Rain must be kept off the motors, electronics and camera of a stabilised camera head under a drone. The cover turns with the head. Datum: pan axis at the top face of the head's yoke, z up, front at −y.
- Fixing: four M3 screws from above at (±42, ±25) into the yoke.
- A 47 mm pan motor rises through the top.
- The roll axis runs along y at x = 0, z = −115; what rolls on it stays within 76 mm of it. Cables behind the yoke reach y = 54.
- With the camera level, its 24 mm lens looks forward from x = 34, y = −45, z = −106. It rolls 45° each way and tilts from 30° up to 120° down, about an axis along x at y = −24, z = −115, and its view must stay clear. The 35 mm tilt motor lies on that axis from x = −42.5 to −22.5.
- Antennas hang 116 mm from the pan axis, and a hanger plate's screws reach down to z = 18.
- Sun, rain and sea air.
- 120 a year.

The cover stands in sun all its life, so it is moulded in ASA, which weathers well unpainted. The wall is 1.2 mm, since it carries only itself.

At 183 × 118 mm, with 24 mm corners, it sweeps a radius of 100 mm and clears the antennas by 16 mm. It is wide enough for the 76 mm roll circle and 140 mm high, so its left side and back reach below the camera's axis.

The front has a notch from about x = −5 to 77, up to z = −43. Above a ledge at z = −85 it widens to x = −26, and the right side with both its corners ends at z = −105. The lens sits about 13 mm behind the front wall's face, so the notch leaves it more than 65° to each side when level. At 30° up the top edge is 40° above the lens's axis. Roll sets these sizes. With a notch from x = −5 and only up to z = −55, the left edge would be 13° from the lens's axis at 30° up and 45° of roll, lens side up. With a right side down to z = −135, its lower edge would be 15° from the axis when the lens looks straight down at the same roll. As it is, at least 35° stays clear all round the axis over the whole range of roll and tilt; a wider view catches the notch's top edge.

Below the ledge the notch's left edge stays at x = −5, since it shields the tilt motor from rain. The shield isn't complete: rain that slants down by more than about 20° can pass over the ledge to that motor. Under the raised right side, slanting rain can reach the camera, as it can from the front, and also the electronics beside it and the roll motor. So the need to keep rain off isn't wholly met here, and the head's designer is asked to seal the camera, its plug, these electronics and both motors against it.

A 3 mm lip round the 52 mm top opening turns water away from the pan motor. The walls have 1° of draft, and the notch's sides lean 3°, so both mould halves can shut on them. The wall under the notch's wide part would lock in such a mould, so the wide part is milled out after moulding; 120 a year don't justify a slide.

CAD program (build123d, mm):

```python
"""Gimbal hood."""

import math
from functools import cache
from build123d import *

def sin(degrees):
    return math.sin(math.radians(degrees))


def cos(degrees):
    return math.cos(math.radians(degrees))


def tan(degrees):
    return math.tan(math.radians(degrees))


def corners_of(x, y):
    return [(x, y), (-x, y), (-x, -y), (x, -y)]


UP = (Align.CENTER, Align.CENTER, Align.MIN)
DOWN = (Align.CENTER, Align.CENTER, Align.MAX)
CLEAR_M3 = 3.4
DRAFT, SHUT_OFF = 1, 3  # of moulded walls, and of edges on which a mould's halves shut
CORNER_R = 0.8
HOOD_SCREWS = corners_of(42, 25)
HOOD_W, HOOD_H, HOOD_CORNER, HOOD_EDGE, HOOD_WALL = 183, 140, 24, 5, 1.2
HOOD_L, HOOD_EYE, EYE_LIP, SKIRT = 118, 52, 3, 124
NOTCH_LEFT, NOTCH_RIGHT, NOTCH_TOP, NOTCH_ROUND, LOBE_ROUND = -5, 77, 43, 8, 32  # the notch's sides at half height; they lean by SHUT_OFF
NOTCH_WIDE, NOTCH_LEDGE, CHEEK = -26, 85, 105  # for the rolled view: the notch's left side above a ledge, and the right side's lower edge


def bore(diameter, places, depth, plane=Plane.XY):
    """Flat-bottomed holes down from a plane, in the part that is being built."""
    for x, y in places:
        with Locations(plane * Pos(x, y)):
            Cylinder(diameter / 2, depth, align=DOWN, mode=Mode.SUBTRACT)


def inside_corners(part):
    """The edges at which two faces of a part meet in a sharp hollow."""
    normals, corners = {}, ShapeList()
    for face in part.faces():
        for edge in face.edges():
            normal = face.normal_at(edge @ 0.5)
            if edge in normals and normal.cross(normals[edge]).dot(edge % 0.5) < -sin(15):
                corners.append(edge)
            normals[edge] = normal
    return corners


@cache
def hood_skin(inset=0):
    """The hood as a solid. Its ceiling lies at z = 0."""
    with BuildPart() as skin:
        with BuildSketch(Plane.XY.offset(HOOD_WALL - HOOD_H)):
            RectangleRounded(HOOD_W - 2 * inset, HOOD_L - 2 * inset, HOOD_CORNER - inset)
        extrude(amount=HOOD_H - inset, taper=DRAFT)
        fillet(skin.edges().group_by(Axis.Z)[-1], HOOD_EDGE - inset)
    return skin.part


@cache
def hood_hem():
    """All that lies under the hood's lower edge: the rounded lobe, the camera's notch and the cheek."""
    foot, far, lean = HOOD_WALL - HOOD_H + 0.5, HOOD_W, (HOOD_H - NOTCH_TOP) / 2 * tan(SHUT_OFF)
    left, under = -HOOD_W / 2 - 1, -HOOD_H - 60
    with BuildPart() as hem:
        for top, way in (-NOTCH_TOP, 1), (-SKIRT, -1):  # the front is cut higher than the back
            with BuildSketch(Plane.XZ) as cut:
                with BuildLine():
                    RadiusArc((left, foot + LOBE_ROUND * 0.8), (left + LOBE_ROUND, foot), -LOBE_ROUND)
                    Polyline((left, foot + LOBE_ROUND * 0.8), (-far, foot + LOBE_ROUND * 0.8), (-far, under), (far, under), (far, foot), (NOTCH_RIGHT + lean, foot),
                             (NOTCH_RIGHT - lean, top), (NOTCH_LEFT + lean, top), (NOTCH_LEFT - lean, foot), (left + LOBE_ROUND, foot))
                make_face()
                if way > 0:
                    fillet(cut.vertices().group_by(Axis.Y)[-1], NOTCH_ROUND)
                    fillet(cut.vertices().sort_by_distance((NOTCH_LEFT, foot))[0], LOBE_ROUND)
                    with Locations((0, -(NOTCH_TOP + NOTCH_LEDGE) / 2)):  # the wide part above the ledge, milled after moulding
                        RectangleRounded(-2 * NOTCH_WIDE, NOTCH_LEDGE - NOTCH_TOP, NOTCH_ROUND)
            extrude(amount=way * far, dir=(0, -1, 0))
        with BuildSketch(Plane.XZ) as cheek:  # the right side and both its corners end higher, clear of the rolled view
            side = NOTCH_RIGHT - NOTCH_ROUND
            Polygon((side - (-CHEEK - under) * tan(SHUT_OFF), under), (far, under), (far, -CHEEK), (side, -CHEEK), align=None)
            fillet(cheek.vertices().sort_by_distance((side, -CHEEK))[0], NOTCH_ROUND)
        extrude(amount=far, both=True)
    return hem.part


with BuildPart() as hood:
    add(hood_skin())
    with Locations((0, 0, HOOD_WALL)):  # a lip keeps rain from the pan motor
        Cylinder(HOOD_EYE / 2 + HOOD_WALL, EYE_LIP, align=UP)
    fillet(inside_corners(hood), CORNER_R)
    add(hood_skin(HOOD_WALL), mode=Mode.SUBTRACT)
    add(hood_hem(), mode=Mode.SUBTRACT)
    for diameter, places in (HOOD_EYE, [(0, 0)]), (CLEAR_M3, HOOD_SCREWS):
        bore(diameter, places, 2 * EYE_LIP, Plane.XY.offset(HOOD_WALL + EYE_LIP))

result = hood.part
```
